In an unpowered door interlock, shutting one door must move a hook at the other end of the chamber. This part carries the motion.

Datum: the tip that the door presses, with the door shut.
- It slides 12 mm in plastic guides with 8.3 mm bores. The longest free span between guides is 412 mm.
- A shaft collar for 8 mm sits with its middle 150 mm from the tip. Its set screw ends in a dog 2.5 mm in diameter, and the collar must not creep.
- A grooved pin, 3 mm in diameter and 8 mm long, sits 728 mm from the tip. Half its length drives the hook.
- The hook is 3 mm thick and lies across the end of this part. Its near face is 0.3 mm from the centre line, and it needs that room for the last 20 mm.
- Push: up to 50 N.
- No lubrication; cleanroom air.

400 are made a year.

The guides and collar call for 8 mm, so I start from bright 8 mm stainless 304 bar, which needs no coating and slides dry in plastic. Over the 412 mm span it would buckle only above 2 kN (π²EI/L², I = 201 mm⁴), far beyond the 50 N push.

The length is 733 mm, which leaves 5 mm of metal beyond the drive pin's centre. The tip is faced and chamfered by 0.5 mm, so it passes into the guides easily.

At the far end half the section is milled away over 21 mm. The flat lies on the centre line, so the hook can lie against it with 0.3 mm to spare. The 3 mm pin hole runs square to that flat. Four millimetres of the pin grip in the remaining half and four stand out to drive the hook.

A 2.6 mm cross hole at 150 mm takes the dog of the collar's set screw. It places the collar positively, where a plain screw could slip.

The model, in CadQuery:

```python
"""Rod."""

import cadquery as cq

SIZE = 914
GASKET_FITTED = 4
BACK = GASKET_FITTED
TONGUE_L = 52
ROD_D = 8
ROD_FLAT = 21
ROD_CHAMFER = 0.5
STROKE = 12
POST_IN = 126
DRIVE_D = 3
DRIVE_IN = 12
DRIVE_END = 5
ROD_TIP = BACK - TONGUE_L
ROD_L = SIZE + ROD_TIP - POST_IN - DRIVE_IN + DRIVE_END
COLLAR_L = 8
HOOK_FITTED = 32
HOOK_SEAT = 12
GUIDE_T = 16
POCKET = 4
STOP_IN = POST_IN + HOOK_SEAT + HOOK_FITTED - POCKET + GUIDE_T  # from the chamber's rim, 48 mm outward from the tip, to the guide face that stops the collar
COLLAR_IN = STOP_IN + STROKE + COLLAR_L / 2
DOG_HOLE = 2.6

flat = (
    cq.Workplane("XY")
    .center(ROD_L, 0)
    .rect(2 * ROD_FLAT, 2 * ROD_D)
    .extrude(ROD_D)
)
drive_hole = (
    cq.Workplane("XY")
    .center(ROD_L - DRIVE_END, 0)
    .circle(DRIVE_D / 2)
    .extrude(ROD_D, both=True)
)
dog_hole = (
    cq.Workplane("XZ")
    .center(COLLAR_IN + ROD_TIP, 0)
    .circle(DOG_HOLE / 2)
    .extrude(ROD_D, both=True)
)

rod = (
    cq.Workplane("YZ")
    .circle(ROD_D / 2)
    .extrude(ROD_L)
    .faces("<X")
    .edges()
    .chamfer(ROD_CHAMFER)
    .cut(flat)
    .cut(drive_hole)
    .cut(dog_hole)
)

result = rod
```
